Two plain bearings carry the hand-lever shaft of an outdoor switch.

- The shaft is 29.92 mm in diameter and turns 130° in about 2 s.
- Each bearing sits on the outer face of a steel cheek 7.94 mm thick. The cheek has a 32 mm hole for the shaft and two M8 threads, 62 mm apart on a line through the axis.
- The cheeks are welded, and may stand up to 1.3° out of square with the shaft. The shaft must still turn freely.
- A chain sprocket overhangs one bearing. With 300 N on the lever at 450 mm, the chain pulls with 300 x 450 / 48.65 = 2.8 kN, and that bearing takes 3.2 kN.
- Between that cheek and the sprocket's thrust washer, 42 mm across, there are 14.5 mm. The washer runs on the bearing's end.
- Condensation occurs.
- Make 600 a year.

Slow turning under a fair load suits a plain bearing. I turn it from CuSn12 bronze, which runs on steel and does not rust, then drill two 9 mm bolt holes.

The length is 14 mm, nearly all that the washer leaves. Chamfers leave 13 mm of it to bear, so the pressure is 3,200 / (30 x 13) = 8.2 MPa, modest for this bronze.

The bore decides whether the shaft turns at all. A close fit would bind as soon as a welded cheek leaned. At 30.25 mm it has 0.33 mm of play, and over 14 mm that allows 0.33 / 14 = 1.35° of lean. A hand lever does not mind the slack.

The flange is 80 mm across and 6 mm thick, and leaves 4.5 mm of metal outside the bolt holes. The boss is only 40 mm across, so that the M8 heads clear it by 3.5 mm. Its end gives the thrust washer a ring to run on. The edges of bore and flange are chamfered by 0.5 mm.

The model, in CadQuery:

```python
"""Bearing."""

import cadquery as cq

CLEAR = {5: 5.5, 6: 6.6, 8: 9, 10: 11}
BREAK = 0.5
SHAFT_D = 30
BEARING_D, BEARING_BOSS, BEARING_L, BEARING_FLANGE = 80, 40, 14, 6
BEARING_BOLTS = ((0, -31), (0, 31))
BEARING_BORE = SHAFT_D + 0.25  # the shaft runs free with a cheek 1.3 degrees out of square

flange = cq.Workplane("XY").circle(BEARING_D / 2).extrude(BEARING_FLANGE).edges("%CIRCLE").chamfer(BREAK)
boss = cq.Workplane("XY").circle(BEARING_BOSS / 2).extrude(BEARING_L)

result = (
    flange.union(boss)
    .faces(">Z")
    .workplane(origin=(0, 0, 0))
    .hole(BEARING_BORE)
    .edges("%CIRCLE")
    .edges(cq.selectors.RadiusNthSelector(0))
    .chamfer(BREAK)
    .faces(">Z")
    .workplane(origin=(0, 0, 0))
    .pushPoints(BEARING_BOLTS)
    .hole(CLEAR[8])
)
```
